- Ends a bendable arm and forms the shaft on which a small surgical head is rolled by hand and then stays put.
- Datum: the end inside the head; x toward the arm.
- Head: socket of 4 mm bore, from x = −0.15 to its mouth at x = 6.2, flared over the last 0.5 mm.
- Friction sleeve: slit, notched there for the cross pin, 0.3 mm spring strip, bonded in the socket from x = 0.15 to 4.35; bore 3.2 mm as wound. It must be sprung open enough to hold more than the drive's peak of 10 N mm.
- Cross pin: 1 mm, fixed in the head at x = 2.25, its axis 1.75 mm off the centre line; it must keep the head on at every angle.
- Arm: 2.5 mm gooseneck, bonded in from the far end.
- A 0.6 mm cable turns along the axis.
- Wet; made 1,500 times a year.

The sleeve sets the first diameter. A 3.35 mm spigot opens it by 0.15 mm, for an estimated squeeze of 125 N: 125 × 0.12 × 1.675 = 25 N mm, well over 10. A short cone on the end starts the sleeve opening.

Behind the spigot a 3.96 mm journal runs in the 4 mm socket and centres the head at the mouth. They meet over only 1.1 mm, from x = 4.6 to 5.7, and 0.04 mm of play there would let the head tilt by 2°. So the sleeve has to steady the spigot as well as grip it. A groove 1.1 mm wide with a 2.3 mm root passes the cross pin all the way round. The pin overlaps the spigot by 0.4 mm and holds the head on.

The arm's seat, 2.55 mm wide and 2.4 mm deep, lies wholly within the journal, where 0.7 mm of wall remains. The cable has a 1 mm way. Stainless 303 turns cleanly and stands the wet; the seat is drilled afterwards from the other end.

The part in build123d (millimetres):

```python
"""Tip ferrule. Its spigot has a cone that opens the friction sleeve, and a groove for the cross pin.
Drawn along z, which is the brief's x, from the end inside the head. FERRULE_X (that end) and ROLL_PIN_X are counted from the middle of the head's drive wheel."""

from build123d import *

ARM_D = 2.5
ARM_SEAT_D = ARM_D + 0.05
CABLE_WAY = 1
FERRULE_D = 3.96
FERRULE_X = 8.7
FERRULE_LENGTH = 7.5
FERRULE_DEPTH = 2.4
ROLL_D = 3.35
ROLL_LENGTH = 4.45
ROLL_LEAD_IN = 0.15
ROLL_PIN_X = 10.95
NECK_D = 2.3
NECK_WIDTH = 1.1


def turned(outline):
    """A solid of revolution about Z from points (radius, z)."""
    with BuildPart() as solid:
        with BuildSketch(Plane.XZ):
            with BuildLine():
                Polyline(*outline, close=True)
            make_face()
        revolve(axis=Axis.Z)
    return solid.part


def seat_outline(mouth, depth, way, bore):
    """Bore for the gooseneck's end, then the way for the torque cable; from the mouth inward."""
    r, cone = ARM_SEAT_D / 2, 0.3 * (ARM_SEAT_D - bore)
    return [(r + 0.1, mouth), (r, mouth + way * 0.1), (r, mouth + way * depth), (bore / 2, mouth + way * (depth + cone))]


def groove_outline(r, root_d, middle, width):
    return [(r, middle - width / 2), (root_d / 2, middle - width / 2), (root_d / 2, middle + width / 2), (r, middle + width / 2)]


r, spigot = FERRULE_D / 2, ROLL_D / 2

result = turned([*seat_outline(FERRULE_LENGTH, FERRULE_DEPTH, -1, CABLE_WAY), (CABLE_WAY / 2, ROLL_LEAD_IN), (CABLE_WAY / 2 + ROLL_LEAD_IN, 0),
               (spigot - ROLL_LEAD_IN, 0), (spigot, 3 * ROLL_LEAD_IN), *groove_outline(spigot, NECK_D, ROLL_PIN_X - FERRULE_X, NECK_WIDTH),
               (spigot, ROLL_LENGTH), (r - 0.15, ROLL_LENGTH), (r, ROLL_LENGTH + 0.15), (r, FERRULE_LENGTH - 0.15), (r - 0.15, FERRULE_LENGTH)])
```
